The output shaft of a small wheel-drive servo, 6 mm across and made of acetal, needs an upper bearing in the ABS cover, just below the wheel. The seat is a blind bore 2.5 mm deep, entered from below, whose six crush ribs leave 8.91 mm between their crests; at its end a ledge surrounds a 6.6 mm hole. The shaft turns at 45 rpm, greased once for life, in dust and at -10 to 60 °C, and its shoulder may rub on the lower face; a stall loads the bearing with about 15 N from the gears, and 200,000 are needed a year.

Nylon is a better running partner for acetal than the cover's ABS, so this is a plain ring moulded in PA6. At 45 rpm a 6 mm shaft slides at only 14 mm/s, which needs neither metal nor a rolling bearing.

The bore is 6.12 mm. That gives 0.12 mm of running play, room for grease and for the slight closing-in that the press fit causes. Outside it is 9 mm, 0.09 over the ribs' crests, so it holds by crushing them and needs no glue.

Its length of 2.5 mm fills the seat, so it can be pressed home against the ledge and its lower face ends flush as the shaft's thrust face. Both ends have 0.3 mm chamfers outside and 0.15 mm in the bore, so it starts square in the seat and the shaft finds its way in. It is the same from either end and can't be fitted upside down.

The model, in CadQuery:

```python
"""Bushing."""

import cadquery as cq

BORE_CHAMFER = 0.15
SHAFT_D = 6
RUNNING_PLAY = 0.12
BUSHING_D = 9
BUSHING_L = 2.5
BUSHING_CHAMFER = 0.3


def bore(d, bottom, top):
    """A through bore with a chamfer at each mouth."""
    r, lead_in = d / 2, BORE_CHAMFER
    return (
        cq.Workplane("XZ")
        .polyline([(0, bottom), (r + lead_in, bottom), (r, bottom + lead_in), (r, top - lead_in), (r + lead_in, top), (0, top)])
        .close()
        .revolve(360, (0, 0), (0, 1))
    )


result = (
    cq.Workplane("XY")
    .circle(BUSHING_D / 2)
    .extrude(BUSHING_L)
    .edges("%CIRCLE")
    .chamfer(BUSHING_CHAMFER)
    .cut(bore(SHAFT_D + RUNNING_PLAY, 0, BUSHING_L))
)
```
